This cover closes the top of a delivery robot's cargo cabinet and holds two controls at the rear. The datum is the centre of the rear face of the tower in front, at the height of the cabinet frame's top.

- Cover a body 600 mm wide and 640 mm long.
- The tower in front ends at the datum plane and stands 80 mm above the frame; leave 2 mm to it and do not rise above it.
- Cross-ribs will support the top at the front edge and 160, 310 and 460 mm back.
- An emergency stop on the centreline and a key switch 100 mm to the robot's right face backward, 26 mm above the frame. Both are 22 mm panel devices to IEC 60947-5-1, with 30 mm flanges and 38 mm of depth behind.
- Someone may lean on it with 200 N. It is wiped daily with disinfectant.
- 300 are needed a year.

A shallow lid with no undercuts suits vacuum forming, and the tool is cheap enough for 300 a year. The sheet is ABS, 3 mm thick.

It is drawn upward, so both sides and the rear lean in by 3°. Rear corners of 40 mm and a 28 mm radius round the top let the sheet stretch without thin, sharp edges. The front is left open toward the tower, 2 mm away. The rim is trimmed 0.5 mm above the frame so that the lid does not rock on it.

The controls sit in the rear wall. Their flanges reach 41 mm above the frame, and the wall stays flat to about 53 mm, so both seals have a flat seat. The two 22.3 mm holes are drilled square to the leaning wall after forming. The top itself is plain, because the ribs carry the lean.

The part in CadQuery (millimetres):

```python
"""Roof. The origin is on the floor, 1010 mm straight below the brief's datum; x points to the robot's left, y backward and z up."""

import math
import cadquery as cq

HALF = 300
TOP = 1090
REAR = 640
EAVES = 1010
WALL = 3
GAP = 2
DRAFT = 3  # degrees, on both sides and the rear
SHOULDER_R = 28
REAR_R = 40
BUTTON_HOLE = 22.3  # IEC 60947-5-1
REAR_STOP_Z = 1036
KEY_SWITCH_X = -100


def tan(degrees):
    return math.tan(math.radians(degrees))


REAR_STOP = cq.Plane(
    origin=(0, REAR - (REAR_STOP_Z - EAVES) * tan(DRAFT), REAR_STOP_Z),
    xDir=(-1, 0, 0),
    normal=(0, math.cos(math.radians(DRAFT)), math.sin(math.radians(DRAFT))),
)


def roof_body(inset=0, low=EAVES + 0.5):
    sections = []
    for z in (low, TOP - inset):
        lean = inset + (z - EAVES) * tan(DRAFT)
        section = (
            cq.Sketch()
            .rect(2 * (HALF - lean), REAR + 60 - 2 * lean)
            .vertices()
            .fillet(REAR_R - lean)
        )
        sections.append(section.moved(cq.Location(cq.Vector(0, (REAR - 60) / 2, z))))
    return (
        cq.Workplane("XY")
        .placeSketch(*sections)
        .loft(ruled=True)
        .faces(">Z")
        .edges()
        .fillet(SHOULDER_R - inset)
    )


front = cq.Workplane("XY").box(3 * HALF, 100, 200).translate((0, GAP - 50, 1050))

button_holes = (
    cq.Workplane(REAR_STOP)
    .workplane(offset=1)
    .pushPoints([(0, 0), (-KEY_SWITCH_X, 0)])
    .circle(BUTTON_HOLE / 2)
    .extrude(-6)
)

result = roof_body().cut(roof_body(WALL, EAVES - 10)).cut(front).cut(button_holes)
```
